When a farm drone is folded, its left front arm swings back past the left rear leg, and must stay there while the craft is carried and driven about.

- What is held: a round metal socket on the arm, 52 mm across. Room along it: from 30 mm on the hinge's side of the crossing to 9 mm beyond.
- What it is fixed to: the leg, a 25 mm aluminium tube with a 1.5 mm wall. It crosses the arm at 42°, its axis 46 mm from the arm's. One 2.8 mm pilot hole faces the arm.
- The arm arrives from 19° below the line that points straight away from the leg.
- It goes in and out by hand and is held with about 20 N.
- Outdoors, with fertiliser dust.
- 20,000 a year.

Only 7.5 mm separate the socket from the leg, so there is no room for a moving catch. A strap would pass through, but nothing would then keep the socket off the leg. An open ring that springs over the socket fits, moulded in PA6-GF30.

The ring has a 52.2 mm bore, a 3.8 mm wall and 24 mm of length. Its mouth is turned 19°, to face the arriving arm. Round 5 mm lips leave an opening of 46 mm, so each jaw gives way by about 3 mm. Over the shorter jaw's 35 mm that is a strain of 1.5 × 3.8 × 3 / 35² = 1.4%, acceptable for a snap that works a few times a day.

The foot is hollowed to the leg's own cylinder, at its 42°, and so can't twist. One 3.5 mm tapping screw holds it. The screw's head sinks into a 9 mm wide pocket that opens into the ring, where the driver reaches it through the mouth.

The model, in build123d:

```python
"""Left arm clip. The origin is on the folded arm's axis at the crossing: x away from the leg, y downward, z toward the hinge."""

import math
from build123d import *

def polar(radius, angle):
    return radius * math.cos(math.radians(angle)), radius * math.sin(math.radians(angle))


CUT = Mode.SUBTRACT
UP = (0, 0, 1)
DRAFT = 1.5
PIN_DRAFT = 0.6
CLEAR = {3: 3.4, 3.5: 3.9, 4: 4.5, 5: 5.5, 6: 6.6}  # ISO 273 medium
ARM_Z = 450
ARM_ROOT = {"front": (216, -352), "rear": (221, 244)}
ARM_HEADING = {"front": -29, "rear": 40}
HINGE_TILT = {"front": 18, "rear": 12}
HINGE_AT = (0, 16)
RAIL_X = 180
RAIL_Y = {"front": -270, "rear": 172}
FRAME_Y = (RAIL_Y["front"] + RAIL_Y["rear"]) / 2
OUTWARD = {"front": -1, "rear": 1}
LEG_SETBACK = 19
LEG_SOCKET = (396, 447)
CLIP_SPAN, CLIP_T, CLIP_FLOOR, CLIP_NECK = (-6, 18), 3.8, 3, 8.5
CLIP_MOUTH = 63
CLIP_LIP_D = 5
LEG_D = 25
KNEE_Z = 366
SKID_X, SKID_HALF, SKID_Z = 228, 465, 18
MOUNT_SOCKET_D = 52


def lean(depth, angle):
    """How far a face at this angle moves over this depth."""
    return abs(depth) * math.tan(math.radians(angle))


def oblong(x0, x1, y0, y1, radius):
    return [(x1, y0, radius), (x1, y1, radius), (x0, y1, radius), (x0, y0, radius)]


def outline(corners, z=0, inset=0, plane=Plane.XY):
    """A face through corners (x, y, radius), anticlockwise, drawn in by inset. z is its height, or a function of y for a sloping face."""
    flat = [Vector(c[0], c[1]) for c in corners]
    points, radii = [], []
    for k, p in enumerate(flat):
        a, b = (p - flat[k - 1]).normalized(), (flat[(k + 1) % len(flat)] - p).normalized()
        q = p + Vector(-a.Y - b.Y, a.X + b.X) * (inset / (1 + a.dot(b)))
        points.append(plane.from_local_coords((q.X, q.Y, z(q.Y) if callable(z) else z)))
        radius = corners[k][2] if len(corners[k]) > 2 else 0
        radii.append(radius and max(radius - inset * math.copysign(1, a.cross(b).Z), 0.4))
    turns = []
    for k, (p, radius) in enumerate(zip(points, radii)):
        a, b = (points[k - 1] - p).normalized(), (points[(k + 1) % len(points)] - p).normalized()
        half = math.radians(a.get_angle(b)) / 2
        reach = radius / math.tan(half)
        turns.append([p + a * reach, p + (a + b).normalized() * (radius / math.sin(half) - radius), p + b * reach] if radius else [p])
    edges = []
    for k, turn in enumerate(turns):
        edges.append(Edge.make_line(turns[k - 1][-1], turn[0]))
        if len(turn) > 1:
            edges.append(Edge.make_three_point_arc(*turn))
    return Face(Wire(edges))


def drafted(corners, z0, z1, draft=DRAFT, inset=0, plane=Plane.XY):
    """Two sections for a loft that narrows from z0 to z1."""
    return [outline(corners, z0, inset, plane), outline(corners, z1, inset + lean(z1 - z0, draft), plane)]


def rod(d, z0, z1, at=(0, 0), draft=0, plane=Plane.XY):
    """A round boss or hole, d across at z0, narrowing by its draft toward z1."""
    foot = Plane(plane.from_local_coords((at[0], at[1], z0)), x_dir=plane.x_dir * 0.6 + plane.y_dir * 0.8, z_dir=plane.z_dir * math.copysign(1, z1 - z0))
    if draft:
        return Solid.make_cone(d / 2, d / 2 - lean(z1 - z0, draft), abs(z1 - z0), foot)
    return Solid.make_cylinder(d / 2, abs(z1 - z0), foot)


def rods(d, z0, z1, places, draft=0, plane=Plane.XY):
    return [rod(d, z0, z1, at, draft, plane) for at in places]


def sector(r0, r1, a0, a1, z):
    at = lambda r, a: (*polar(r, a), z)
    return Face(Wire([Edge.make_line(at(r0, a0), at(r1, a0)), Edge.make_three_point_arc(at(r1, a0), at(r1, (a0 + a1) / 2), at(r1, a1)),
                      Edge.make_line(at(r1, a1), at(r0, a1)), Edge.make_three_point_arc(at(r0, a1), at(r0, (a0 + a1) / 2), at(r0, a0))]))


def arm_frame(end, side):
    """x along the arm from its hinge, z up; side is 1 at +x."""
    x, y = ARM_ROOT[end]
    return Pos(side * x, y, ARM_Z) * Rot(0, 0, 90 - side * (90 - ARM_HEADING[end]))


def hinge_frame(end, side):
    """The arm's frame, tilted so that z lies along the hinge's axis, and turned over where the arm folds clockwise."""
    return arm_frame(end, side) * Rot(-side * HINGE_TILT[end] + (180 if side == OUTWARD[end] else 0), 0, 0)


def point(frame, *at):
    return (frame * Pos(*at)).position


def way(frame, *along):
    return (point(frame, *along) - frame.position).normalized()


def fold_angle(end):
    """The fold after which an arm runs straight fore and aft, seen from above."""
    frame = hinge_frame(end, 1)
    return math.degrees(math.atan2(way(frame, 1, 0, 0).X, -way(frame, 0, 1, 0).X))


def folded_frame(end, side):
    return hinge_frame(end, side) * Pos(*HINGE_AT) * Rot(0, 0, fold_angle(end)) * Pos(-HINGE_AT[0], -HINGE_AT[1])


def leg_y(end):
    return RAIL_Y[end] + OUTWARD[end] * LEG_SETBACK


def leg_line(end):
    """Top, knee and heel of a right-hand leg."""
    return Vector(RAIL_X, leg_y(end), LEG_SOCKET[1]), Vector(RAIL_X, leg_y(end), KNEE_Z), Vector(SKID_X, FRAME_Y + OUTWARD[end] * SKID_HALF, SKID_Z)


def rear_leg(side):
    """The frame of a rear leg's slanting part, z down along it."""
    _, knee, heel = (Vector(side * p.X, p.Y, p.Z) for p in leg_line("rear"))
    return Plane(knee, z_dir=heel - knee).location


def clip_frame(side):
    """On the folded front arm's axis where it passes the rear leg: x away from the leg, z toward the hinge."""
    arm, leg = folded_frame("front", side), rear_leg(side)
    along, down = way(arm, 1, 0, 0), way(leg, *UP)
    across = along.cross(down)
    reach = (leg.position - arm.position).cross(down).dot(across) / across.dot(across)
    return Plane(point(arm, reach, 0, 0), x_dir=across * -side, z_dir=-along).location


def clip_mouth(side):
    """The angle from which the arm swings into its clip."""
    entry = way(clip_frame(side).inverse() * folded_frame("front", side), 0, -1, 0)
    return math.degrees(math.atan2(entry.Y, entry.X))


CLIP_FOOT = (clip_frame(1).inverse() * rear_leg(1)).position.X + LEG_D / 2


def clip_jaws(d, wall, mouth, z0, z1):
    """An open ring with a round lip at each end."""
    r = d / 2 + 0.1
    with BuildPart() as jaws:
        loft([sector(r + inset, r + wall - inset, mouth + CLIP_MOUTH, mouth + 360 - CLIP_MOUTH, z) for z, inset in ((z0, 0), (z1, lean(z1 - z0, PIN_DRAFT)))])
        add(rods(CLIP_LIP_D, z0, z1, [polar(r + CLIP_LIP_D / 2 + 0.05, mouth + s * CLIP_MOUTH) for s in (1, -1)], PIN_DRAFT))
    return jaws.part


side = -1

local, (z0, z1) = clip_frame(side).inverse(), CLIP_SPAN
mouth, r = clip_mouth(side), MOUNT_SOCKET_D / 2 + 0.1
with BuildPart() as part:
    add(clip_jaws(MOUNT_SOCKET_D, CLIP_T, mouth, z0, z1))
    loft(drafted(oblong(CLIP_FOOT - 1.2, -r, -CLIP_NECK, CLIP_NECK, 1), z0, z1, PIN_DRAFT))
    floor = CLIP_FOOT + CLIP_FLOOR + lean(z0, PIN_DRAFT)
    loft(drafted(oblong(floor, 3 - r, -4.5, 4.5, 0.5), z0, z1, -PIN_DRAFT), mode=CUT)
    add(rod(LEG_D, 0, KNEE_Z, plane=Plane(local * rear_leg(side))), mode=CUT)
    add(rod(CLEAR[3.5], CLIP_FOOT - 2, -r, plane=Plane.YZ), mode=CUT)

result = part.part
```
